Design the plate under one end of a laser cutter's gantry; 60 a year. x runs along the track, y is negative outward, heights are from the floor.

- Two rail blocks below, tops at 645, centred at x 0 and 500, y −1268; each M8 on 40 x 40.
- Post on top at x 240, y −1230; M10 threads on 44 x 60.
- Drive on top at x 390, y −1218: M8 on 150 x 84, a 90 pilot reaching 10 into the plate, its pinion below, and two M8 for its adjuster at y −1295, 44 apart.
- Stop strikers below at x −30 and 530, y −1218; M8, 20 apart.
- Bellows end at x −60 and 560, M5 on top.
- Covers close against y −1132 and −1343, M5 at height 657.
- Oil nozzle M8 x 1 at x 487, y −1186; oil lines, distributor, earth stud.

Braking puts 3.4 kN on the post, 280 above the plate.

Blocks, post and drive all take their alignment from this plate, so both faces are ground. It is S355, laser cut from 30 plate to 620 x 211, milled on both faces and ground to 24.5; 25 plate may be rolled thinner than that, and leaves too little to grind out its bow.

Braking brings 3.4 x 0.28 = 0.95 kN m, about half of it to each side of the post. Across the post's counterbores roughly 175 of width is left, with a modulus of 17,500 mm³, so the stress is near 27 MPa. Thickness is really set by the threads: the drive's M8 are 17 deep and need about 21.5 with their drill points.

Block screws are sunk 9 from above. The post's M10 are sunk 11 from below, so nothing stands out toward the track. A 98 hole clears the drive's 90 pilot by 4 all round, enough to shift the drive when its backlash is set.

M5 threads in both long edges hold the covers directly, without brackets. Two 9 holes let oil lines down to the blocks.

The part in build123d (millimetres):

```python
"""Near carriage."""

import math
from itertools import product as combinations
from build123d import *

UP = (0, 0, 1)
DOWN = (0, 0, -1)
REAR = (1, 0, 0)
FAR = (0, 1, 0)
CUT = Mode.SUBTRACT


def both(size, middle=0):
    return (middle - size, middle + size)


def grid(xs, ys, zs):
    return list(combinations(*(v if isinstance(v, (list, tuple)) else [v] for v in (xs, ys, zs))))


def shifted(points, x=0, y=0, z=0):
    return [(p[0] + x, p[1] + y, p[2] + z) for p in points]


def sided(points, side):
    return [(x, side * y, z) for x, y, z in points]


def level(points, **at):
    """The same points, moved along one axis onto another face."""
    return [(at.get("x", x), at.get("y", y), at.get("z", z)) for x, y, z in points]


PITCH = {3: 0.5, 4: 0.7, 5: 0.8, 6: 1, 8: 1.25, 10: 1.5, 12: 1.75, 24: 3}
TAP_DRILL = {3: 2.5, 4: 3.3, 5: 4.2, 6: 5, 8: 6.8, 10: 8.5, 12: 10.2, 24: 21}
CLEAR = {3: 3.4, 4: 4.5, 5: 5.5, 6: 6.6, 8: 9, 10: 11, 12: 13.5}
COUNTERBORE = {4: 8, 5: 10, 6: 11, 8: 15, 10: 18}
RAIL_Z = 600
GUIDES = {
    "Y": dict(w=28, h=26, pitch=80, count=61, length=4840, screw=8, sunk=12, block=(98, 60, 45), holes=20, thread=8, deep=10),
    "X": dict(w=23, h=22, pitch=60, count=38, length=2260, screw=6, sunk=9, block=(84, 48, 40), holes=17.5, thread=6, deep=8),
    "Z": dict(w=15, h=15, pitch=60, count=7, length=390, screw=4, sunk=5, block=(62, 34, 28), holes=13, thread=4, deep=5),
}
PINION_FEED = 200
PITCH_R = PINION_FEED / (2 * math.pi)
RACK_H = 24
RACK_HOLE = 13
DRIVE_SCREWS = grid(both(75), both(42), 0)
DRIVE_WINDOW = 98
JACK_Y = 77.5
JACK_SCREWS = both(22)
STOP = (60, 36, 38)
STOP_SCREWS = both(10)
SENSOR_GAP = 1
Y_RAIL, Y_RACK = 1268, 1186
Y_PINION, Y_MOTOR_X = Y_RACK + PITCH_R, 390
CARRIAGE_X, CARRIAGE_Y, CARRIAGE_Z = (-60, 560), (1132, 1343), (645, 669.5)
CARRIAGE_MID = sum(CARRIAGE_X) / 2
Y_BLOCK_X, Y_SENSOR_X, Y_STOP_Y = both(250, CARRIAGE_MID), both(255, CARRIAGE_MID), 1218
Y_STRIKER_X = (CARRIAGE_X[0] + STOP[0] / 2, CARRIAGE_X[1] - STOP[0] / 2)
RISER_X = 240
RISER_Y = 1230
RISER_SCREWS = grid(both(22), both(30), 0)
PUMP_AT, DISTRIBUTOR_AT, PUMP_SCREWS = (125, 1270), (42, 1240), grid(0, both(58), 0)
OIL_Y, OIL_INSET = 1286, 70  # where the oil lines pass the carriage, from each block
OIL_X = (Y_BLOCK_X[0] + OIL_INSET, Y_BLOCK_X[1] - OIL_INSET)
HUB_AT = (125, 1175)
HUB_SCREWS = grid(both(40), 0, 0)
COVER_SCREW_Z, COVER_SCREWS = 657, {"front": (-30, 55), "tall": (110, 420), "rear": (478, 535)}
Y_BELLOWS_Y = 1230
Y_FRAME_SCREWS = both(60)
Y_TAB = 14
GANTRY_EARTH = (340, -1311, CARRIAGE_Z[1])
EARTH_THREAD = 8


def rods(d, points, way, length, mode=Mode.ADD):
    with Locations(*[Plane(origin=p, z_dir=way).location for p in points]):
        Cylinder(d / 2, length, align=(Align.CENTER, Align.CENTER, Align.MIN), mode=mode)


def holes(d, points, way, depth):
    rods(d, points, way, depth, CUT)


def tapped(size, points, way, depth):
    """Blind threads, drilled two pitches deeper."""
    holes(TAP_DRILL[size], points, way, depth + 2 * PITCH[size])
    holes(size, points, way, depth)


def counterbored(size, points, way, sunk, through):
    holes(CLEAR[size], points, way, through)
    holes(COUNTERBORE[size], points, way, sunk)


def section_plane(axis, at):
    """The plane across an axis; its sketch takes the two other coordinates in their order."""
    return {"x": Plane.YZ.offset(at), "y": Plane.XZ.offset(-at), "z": Plane.XY.offset(at)}[axis]


def sketch(plane, corners):
    """An outline through corners (u, v), or (u, v, radius) where they are rounded."""
    with BuildSketch(plane) as outline:
        Polygon(*[c[:2] for c in corners], align=None)
        for corner in corners:
            if len(corner) == 3:
                fillet(outline.vertices().sort_by_distance(corner[:2])[0], corner[2])
    return outline.sketch


def prism(axis, span, corners, mode=Mode.ADD):
    way = {"x": REAR, "y": FAR, "z": UP}[axis]
    extrude(sketch(section_plane(axis, min(span)), corners), abs(span[1] - span[0]), dir=way, mode=mode)


def rectangle(u, v, *radius):
    return [(u[0], v[0], *radius), (u[1], v[0], *radius), (u[1], v[1], *radius), (u[0], v[1], *radius)]


def inside(span, margin):
    return (min(span) + margin, max(span) - margin)


def block_holes(axis, middles):
    return [v for middle in middles for v in both(GUIDES[axis]["holes"], middle)]


Y_SENSORS = grid(Y_SENSOR_X, Y_RACK - RACK_HOLE + 2, RAIL_Z + RACK_H + SENSOR_GAP)  # each opens as it runs off the rack's end
Y_OILER = (487, Y_RACK, RAIL_Z + RACK_H + SENSOR_GAP)
side = -1

low, top = CARRIAGE_Z
with BuildPart() as p:
    prism("z", CARRIAGE_Z, rectangle(CARRIAGE_X, [side * y for y in CARRIAGE_Y], 3))
    holes(DRIVE_WINDOW, [(Y_MOTOR_X, side * Y_PINION, top)], DOWN, top - low)
    counterbored(8, sided(grid(block_holes("Y", Y_BLOCK_X), block_holes("Y", [Y_RAIL]), top), side), DOWN, 9, top - low)
    counterbored(10, sided(shifted(RISER_SCREWS, RISER_X, RISER_Y, low), side), UP, 11, top - low)
    tapped(8, sided(shifted(DRIVE_SCREWS + grid(JACK_SCREWS, JACK_Y, 0), Y_MOTOR_X, Y_PINION, top), side), DOWN, 17)
    tapped(8, sided(grid([x + d for x in Y_STRIKER_X for d in STOP_SCREWS], Y_STOP_Y, low), side), UP, 14)
    tapped(5, sided(grid(inside(CARRIAGE_X, Y_TAB), [Y_BELLOWS_Y + y for y in Y_FRAME_SCREWS], top), side), DOWN, 10)
    for y, way in zip(CARRIAGE_Y, (side, -side)):
        tapped(5, grid([x for pair in COVER_SCREWS.values() for x in pair], side * y, COVER_SCREW_Z), (0, way, 0), 10)
    holes(CLEAR[8], grid(OIL_X, side * OIL_Y, top), DOWN, top - low)
    tapped(5, sided(shifted(PUMP_SCREWS, *DISTRIBUTOR_AT, top), side), DOWN, 10)
    holes(8, sided(level([Y_OILER], z=top), side), DOWN, top - low)  # M8 x 1
    if side > 0:
        tapped(5, shifted(PUMP_SCREWS, *PUMP_AT, top), DOWN, 10)
        holes(8, level(Y_SENSORS, z=top), DOWN, top - low)  # M8 x 1 for the limit switches
        tapped(4, shifted(HUB_SCREWS, *HUB_AT, top), DOWN, 10)
    else:
        tapped(6, [GANTRY_EARTH], DOWN, EARTH_THREAD + 2)

result = p.part
```
